We need the front half of a cat toy's hollow body, which hangs between two wheels; measured from the axle's centre, it meets the rear half on the vertical plane through the axle, where four 2 × 8 mm tapping screws enter from behind, 23 mm to either side, 16 up and 12 down. It carries a circuit board on two such screws (16.6 out, 8.8 up, front face 10.1 forward) with a micro-USB socket 11.2 up, whose plug moulding measures up to 10.6 × 8.5 mm, two 4 mm optical sleeves at axle height, 6 apart, and a motor carrier of 15 × 13 mm section along the axle. Hub mouths of 53.8 mm bore turn round it 17 mm out, 5.8 mm hub noses turn in its ends 32 mm out, lamps inside shine out through the ends 12 mm up, and a landing cat puts 100 N on top; 60,000 a year, indoors. Under the carrier lies a cell, 37 mm along the axle, 30 wide and 8 thick, its underside 15.5 down. It rests on a foam pad on a ballast, which fills the floor up to 16.3 down and hangs by two ears, 3 mm thick, on the lower screw bosses. A wand socket sits on a facet 15 mm wide on top of the rear half, midway between the wheels, and its neck, 6.7 mm wide, slides in from the seam.

The shell is injection moulded in ABS and parts at the seam, so port, sensor holes and screw bosses all lie in the line of draw and no slide is needed.

- **Skin:** 1.6 mm thick, 48 mm in diameter at the waist and 52 at the rims.
- **Wheel bearings:** a band 2 mm wide rises to 52.7 mm under each hub mouth. It leaves 0.55 mm all round, and carries the wheel when a cat lands. Half-round notches in the ends, 6.1 mm across, leave 0.15 mm round the noses.
- **Port:** the recess is 12 × 7.8 mm at its floor and opens outward, so the largest plug moulding stops about 0.4 mm short of the floor.
- **Bosses:** 4.2 mm with 1.65 mm pilots. They are cored from outside to keep thick plastic out of the skin.
- **Inside:** two cross walls, 1.1 mm thick, are notched to hold the carrier. A lip 1.6 mm high locates the other half.
- **Light:** half of a 12 mm window in each end; the rear half completes it.

The part in FreeCAD (millimetres):

```python
"""Front shell."""

import math
import FreeCAD as App
import Part
from FreeCAD import Vector

DRAFT = 1.0
RIB_DRAFT = 0.6
PLAY = 0.1  # a side, round what a pocket locates
GRIP = 0.2  # by this a soft piece is squeezed
LEAD_IN = 0.3
ROOT_R = 0.5  # where a rib or boss meets its wall
NOSE_D = 5.8
COLLAR_GAP = 0.15
WALL = 1.6
WAIST_R, RIM_R, FLARE_X, RIM_X = 24, 26, 6.5, 12
DRUM_X, END_X, END_BLEND = 17.5, 32, 2.7
BAND_X, BAND_W, BAND_H = 17, 2, 0.35
LIP_H = 1.6
LIP_T = 0.9
LIP_X = 28
LIP_ROOT = 3.2
LIP_BREAK_X, LIP_BREAK_W = 6, 5.4
RECESS_Y, RECESS_W, RECESS_LOW, RECESS_HIGH = -16, 12, 7.2, 15
RECESS_SIDE, RECESS_RAMP, RECESS_TOP = 22, 35, 55  # slopes of its walls
RECESS_BLEND = 1.5
USB_Z, PORT_PLAY = 11.2, 0.2
EYE_D, EYE_X = 4, 3
COLLAR_D, WINDOW_D, WINDOW_Z = NOSE_D + 2 * COLLAR_GAP, 12, 12
BULKHEAD_X, BULKHEAD_T, SLOT_PLAY = 23, 1.1, 0.3
WIRE_WAY_Y, WIRE_WAY_Z = 5, 11.3
UPPER_SCREW_Z, LOWER_SCREW_Z = 16, -12
SHELL_SCREWS = [(s * BULKHEAD_X, z) for s in (-1, 1) for z in (UPPER_SCREW_Z, LOWER_SCREW_Z)]
PILOT_MOUTH_D = 1.65
PILOT_DEPTH = 8
SCREW_BOSS_D = 4.2
CORING_D = 2.2
SPIGOT_H = 1
CARRIER_Y = 7.5
CARRIER_Z = 6.5
CELL_W = 30
CELL_T = 8
CELL_PLAY, CELL_SWELL, FENCE_X = 0.7, 1, 14.5
CELL_Z = -CARRIER_Z - CELL_SWELL - CELL_T
PAD_T = 1
BALLAST_Z = CELL_Z - PAD_T + GRIP  # the ridge of its top
EAR_T = 3
EAR_SEAT_D = 6
EARS = [(s * BULKHEAD_X, LOWER_SCREW_Z) for s in (-1, 1)]
BOARD_FRONT_Y = -10.1
BOARD_SCREWS = [(-16.6, 8.8), (16.6, 8.8)]
USB_H = 4.9
USB_MOUTH_W = 6.9
USB_MOUTH_T = 1.85
USB_FLARE_W = 8
USB_FLARE_T = 3
BAFFLE_Y = -20.5
BAFFLE_H = 6.2
BAFFLE_DRAFT = 1.5


def tan(angle):
    return math.tan(math.radians(angle))


def leg(hypotenuse, other):
    return math.sqrt(hypotenuse**2 - other**2)


def line(start, end):
    return Part.LineSegment(start, end).toShape()


def tangent_arc(start, end):
    """An arc in a plane across Y that leaves start along the axle."""
    dx, dz = end.x - start.x, end.z - start.z
    rise = (dx**2 + dz**2) / (2 * dz)
    centre = start + Vector(0, 0, rise)
    toward = (start - centre) + (end - centre)
    toward.normalize()
    return Part.Arc(start, centre + toward * abs(rise), end).toShape()


def polygon(points):
    return Part.Face(Part.makePolygon(points + [points[0]]))


def rounded_rectangle(width, height, r, y, z):
    """A wire across Y at y, centred on height z, from its low side on."""
    arcs = []
    for i, (sx, sz) in enumerate([(1, -1), (1, 1), (-1, 1), (-1, -1)]):
        centre = Vector(sx * (width / 2 - r), y, z + sz * (height / 2 - r))
        angles = [math.radians(90 * i + turn) for turn in (-90, -45, 0)]
        arcs.append([centre + Vector(r * math.cos(a), 0, r * math.sin(a)) for a in angles])
    edges = []
    for i, arc in enumerate(arcs):
        edges += [line(arcs[i - 1][2], arc[0]), Part.Arc(*arc).toShape()]
    return Part.Wire(edges)


def slot(separation, width, y):
    """A slot's wire across Y at y."""
    a, r = separation / 2, width / 2
    return Part.Wire([
        line(Vector(-a, y, -r), Vector(a, y, -r)),
        Part.Arc(Vector(a, y, -r), Vector(a + r, y, 0), Vector(a, y, r)).toShape(),
        line(Vector(a, y, r), Vector(-a, y, r)),
        Part.Arc(Vector(-a, y, r), Vector(-a - r, y, 0), Vector(-a, y, -r)).toShape(),
    ])


def rib(x, z, width, height, y, length, draft):
    """A rectangular rib from y toward -Y; it grows by draft."""
    wires = []
    for out in (0, length):
        w, h = width / 2 + out * tan(draft), height / 2 + out * tan(draft)
        corners = [(-w, -h), (w, -h), (w, h), (-w, h), (-w, -h)]
        wires.append(Part.makePolygon([Vector(x + i, y - out, z + j) for i, j in corners]))
    return Part.makeLoft(wires, True, True)


def pins(spots, y, way, d, length, draft):
    """Round bosses or core pins at spots (x, z), from y along way * Y; they grow by draft."""
    axis = Vector(0, way, 0)
    if draft:
        return [Part.makeCone(d / 2, d / 2 + length * tan(draft), length, Vector(x, y, z), axis) for x, z in spots]
    return [Part.makeCylinder(d / 2, length, Vector(x, y, z), axis) for x, z in spots]


def drum_outline(inset, y=0):
    """Half the body's outline along the axle, inset from its skin, as a face across Y at y."""
    waist, rim, end = WAIST_R - inset, RIM_R - inset, END_X + 1
    rim_x, end_r = RIM_X + 0.4 * inset, leg(rim, end - DRUM_X)

    def at(x, radius):
        return Vector(x, y, radius)

    return Part.Face(Part.Wire([
        line(at(-end, 0), at(end, 0)),
        line(at(end, 0), at(end, end_r)),
        tangent_arc(at(DRUM_X, rim), at(end, end_r)),
        line(at(DRUM_X, rim), at(rim_x, rim)),
        tangent_arc(at(FLARE_X, waist), at(rim_x, rim)),
        line(at(FLARE_X, waist), at(-FLARE_X, waist)),
        tangent_arc(at(-FLARE_X, waist), at(-rim_x, rim)),
        line(at(-rim_x, rim), at(-DRUM_X, rim)),
        tangent_arc(at(-DRUM_X, rim), at(-end, end_r)),
        line(at(-end, end_r), at(-end, 0)),
    ]))


def wedge(half_width, draft, x=0):
    """A slab across the axle that narrows by draft from the seam toward -Y."""
    depth = RIM_R + 2
    far = half_width - depth * tan(draft)
    corners = [(x - half_width, 0), (x + half_width, 0), (x + far, -depth), (x - far, -depth)]
    return polygon([Vector(i, j, -depth) for i, j in corners]).extrude(Vector(0, 0, 2 * depth))


def new_edges(shape, parents):
    """Those of the shape's edges that lie on no edge of its parents."""
    old = Part.Compound([edge for parent in parents for edge in parent.Edges])
    found = []
    for edge in shape.Edges:
        middle = edge.valueAt((edge.FirstParameter + edge.LastParameter) / 2)
        if old.distToShape(Part.Vertex(middle))[0] > 1e-3:
            found.append(edge)
    return found


def off_seam(edges, by=1):
    """Those of the edges that are curved and lie away from the seam."""
    return [e for e in edges if not isinstance(e.Curve, (Part.Line, Part.LineSegment)) and abs(e.CenterOfMass.y) > by]


def drum(inset):
    """The solid front half of the body, inset from its skin."""
    turned = drum_outline(inset).revolve(Vector(0, 0, 0), Vector(1, 0, 0), 180).removeSplitter()
    slab = wedge(END_X - inset, DRAFT)
    half = turned.common(slab).removeSplitter()
    return half.makeFillet(END_BLEND - inset, off_seam(new_edges(half, [turned, slab])))


def bands():
    """The journals round which the hubs' mouths run, straight over the tyres' crests; they carry a pouncing cat"""
    rings = []
    low, high = BAND_W / 2 + 2 * BAND_H, BAND_W / 2
    for x in (-BAND_X, BAND_X):
        section = polygon([
            Vector(x - low, 0, RIM_R - BAND_H),
            Vector(x + low, 0, RIM_R - BAND_H),
            Vector(x + high, 0, RIM_R + BAND_H),
            Vector(x - high, 0, RIM_R + BAND_H),
        ])
        rings.append(section.revolve(Vector(0, 0, 0), Vector(1, 0, 0), 180))
    return rings


def recess(grow):
    """The pocket that takes the USB plug's moulding, grown by a wall."""
    side, low, high = (grow * tan(45 - slope / 2) for slope in (RECESS_SIDE, RECESS_RAMP, RECESS_TOP))
    floor = RECESS_Y + grow
    wires = []
    for out, corner in ((0, 1.2), (11 + grow, 2.5)):
        z0, z1 = RECESS_LOW - low - out * tan(RECESS_RAMP), RECESS_HIGH + high + out * tan(RECESS_TOP)
        width = RECESS_W + 2 * (side + out * tan(RECESS_SIDE))
        wires.append(rounded_rectangle(width, z1 - z0, corner + grow / 2, floor - out, (z0 + z1) / 2))
    pocket = Part.makeLoft(wires, True, True)
    rim = [e for e in pocket.Edges if e.CenterOfMass.y > floor - 0.01]
    return pocket.makeFillet(1, sorted(rim, key=lambda e: e.CenterOfMass.z))


def bulkheads():
    """The two cross walls that hold the carrier, let the wires through and end over the ballast"""
    seat = CARRIER_Z + PLAY / 2
    windows = [
        (CARRIER_Y + PLAY / 2, -seat, seat),
        (WIRE_WAY_Y, 0, WIRE_WAY_Z),
        (RIM_R + 2, -RIM_R - 2, BALLAST_Z),
        (EAR_T, BALLAST_Z, 0),
    ]
    cutters = []
    for depth, low, high in windows:
        mouth = depth * tan(RIB_DRAFT)
        corners = [
            (0, low - mouth - LEAD_IN),
            (-LEAD_IN, low - mouth),
            (-depth, low),
            (-depth, high),
            (-LEAD_IN, high + mouth),
            (0, high + mouth + LEAD_IN),
        ]
        cutters.append(polygon([Vector(-END_X, y, z) for y, z in corners]).extrude(Vector(2 * END_X, 0, 0)))
    walls = []
    for s in (-1, 1):
        wall = wedge(BULKHEAD_T / 2, -RIB_DRAFT, s * BULKHEAD_X)
        walls += wall.cut(cutters).removeSplitter().Solids
    return walls


def cell_fences():
    """Two ribs that are the side of the cell's pocket"""
    return [rib(x, CELL_Z + CELL_T / 2, BULKHEAD_T, CELL_T - 2, -(CELL_W / 2 + CELL_PLAY), RIM_R - CELL_W / 2, RIB_DRAFT)
            for x in (-FENCE_X, FENCE_X)]


def lip():
    """The lip along the seam, which grows out of the wall's inside"""
    height = LIP_ROOT + LIP_H
    ring = drum_outline(LIP_T, -LIP_ROOT).extrude(Vector(0, height, 0))
    ring = ring.common(Part.makeBox(2 * LIP_X, height, RIM_R, Vector(-LIP_X, -LIP_ROOT, LIP_T)))
    ring = ring.cut(drum_outline(2 * LIP_T, -LIP_ROOT).extrude(Vector(0, 1, tan(RIB_DRAFT)) * RIM_R))
    mirrored = ring.mirror(Vector(0, 0, 0), Vector(0, 0, 1))
    # It breaks off beside the wand socket's neck, so that the wall under the facet stays whole
    breaks = [Part.makeBox(LIP_BREAK_W, 2 * LIP_H, RIM_R, Vector(x - LIP_BREAK_W / 2, 0, 0))
              for x in (-LIP_BREAK_X, LIP_BREAK_X)]
    return ring.cut(breaks).Solids + mirrored.Solids


def end_openings():
    """In each end wall: the collar in which the hub's nose runs and the window for the light"""
    return [Part.makeCylinder(d / 2, WALL + 2, Vector(x, 0, z), Vector(1, 0, 0))
            for x in (END_X - WALL - 1, -END_X - 1)
            for d, z in ((COLLAR_D, 0), (WINDOW_D, WINDOW_Z))]


def front_corings():
    """The screw bosses are cored out from outside, under the wheels"""
    return (pins(SHELL_SCREWS, SPIGOT_H - PILOT_DEPTH - 1.2, -1, CORING_D, RIM_R, RIB_DRAFT)
            + pins(BOARD_SCREWS, BOARD_FRONT_Y - PILOT_DEPTH - 1.2, -1, CORING_D, RIM_R / 2, RIB_DRAFT))


def usb_port(width, thickness):
    """A micro-USB B outline through the recess's floor, its bevelled corners down."""
    port = Part.makeBox(width, WALL, thickness, Vector(-width / 2, RECESS_Y, USB_Z - thickness / 2))
    low = [e for e in port.Edges if e.BoundBox.YLength > WALL / 2 and e.CenterOfMass.z < USB_Z]
    port = port.makeChamfer(0.42 * thickness, low)
    high = [e for e in port.Edges if e.BoundBox.YLength > WALL / 2 and e.CenterOfMass.z > USB_Z + 0.4 * thickness]
    return port.makeFillet(0.2 * thickness, high)


def front_skin():
    """The solid front half with its recess."""
    body, pocket = drum(0), recess(0)
    skin = body.cut(pocket).removeSplitter()
    return skin.makeFillet(RECESS_BLEND, new_edges(skin, [body, pocket]))


nose = BAFFLE_H - 2 * (BOARD_FRONT_Y - BAFFLE_Y) * tan(BAFFLE_DRAFT) + 2 * PLAY
inner = drum(WALL)
fittings = (bulkheads()
            + pins(SHELL_SCREWS, SPIGOT_H, -1, SCREW_BOSS_D, RIM_R, RIB_DRAFT)
            + pins(EARS, -EAR_T, -1, EAR_SEAT_D, RIM_R, RIB_DRAFT)
            + pins(BOARD_SCREWS, BOARD_FRONT_Y, -1, SCREW_BOSS_D, RIM_R, RIB_DRAFT))
room = inner.cut(fittings).removeSplitter()
room = room.makeFillet(ROOT_R, off_seam(new_edges(room, [inner] + fittings), EAR_T + 1))
room = room.cut([recess(WALL)] + cell_fences()).removeSplitter()
# Room for the baffle's nose, and a rib between the holes on which it rests
nose_room = Part.makeLoft([slot(2 * EYE_X, nose, BAFFLE_Y),
                           slot(2 * EYE_X, nose + 2 * 4 * tan(2 * BAFFLE_DRAFT), BAFFLE_Y + 4)], True, True)
room = room.fuse(nose_room).removeSplitter()
room = room.cut(rib(0, 0, BULKHEAD_T, BAFFLE_H, BAFFLE_Y, WAIST_R + BAFFLE_Y, DRAFT))
# Pocket with a lead-in for the flared mouth of the USB socket
flare_y, flare = BOARD_FRONT_Y - USB_H - PORT_PLAY, WALL * tan(20)
flare_w, flare_t = USB_FLARE_W + 2 * SLOT_PLAY, USB_FLARE_T + 2 * SLOT_PLAY
usb_room = Part.makeLoft([rounded_rectangle(flare_w, flare_t, LEAD_IN, flare_y, USB_Z),
                          rounded_rectangle(flare_w + 2 * flare, flare_t + 2 * flare, LEAD_IN + flare, flare_y + WALL, USB_Z)],
                         True, True)
room = room.fuse(usb_room).removeSplitter()

shell = front_skin().cut(room).removeSplitter()
shell = shell.fuse(lip() + bands()).removeSplitter()
shell = shell.fuse(pins(SHELL_SCREWS, 0, 1, SCREW_BOSS_D - 0.1, SPIGOT_H, -10)).removeSplitter()
shell = shell.cut(end_openings())
shell = shell.cut(pins(SHELL_SCREWS, SPIGOT_H, -1, PILOT_MOUTH_D, PILOT_DEPTH, -RIB_DRAFT))
shell = shell.cut(pins(BOARD_SCREWS, BOARD_FRONT_Y, -1, PILOT_MOUTH_D, PILOT_DEPTH, -RIB_DRAFT))
shell = shell.cut(front_corings())
# Holes for the baffle's sleeves, and the port for a micro-USB B plug
shell = shell.cut(pins([(-EYE_X, 0), (EYE_X, 0)], BAFFLE_Y, -1, EYE_D + 2 * PLAY, 4, 0))
shell = shell.cut(usb_port(USB_MOUTH_W + 2 * PORT_PLAY, USB_MOUTH_T + 2 * PORT_PLAY))

result = shell.removeSplitter()
Part.show(result)
```
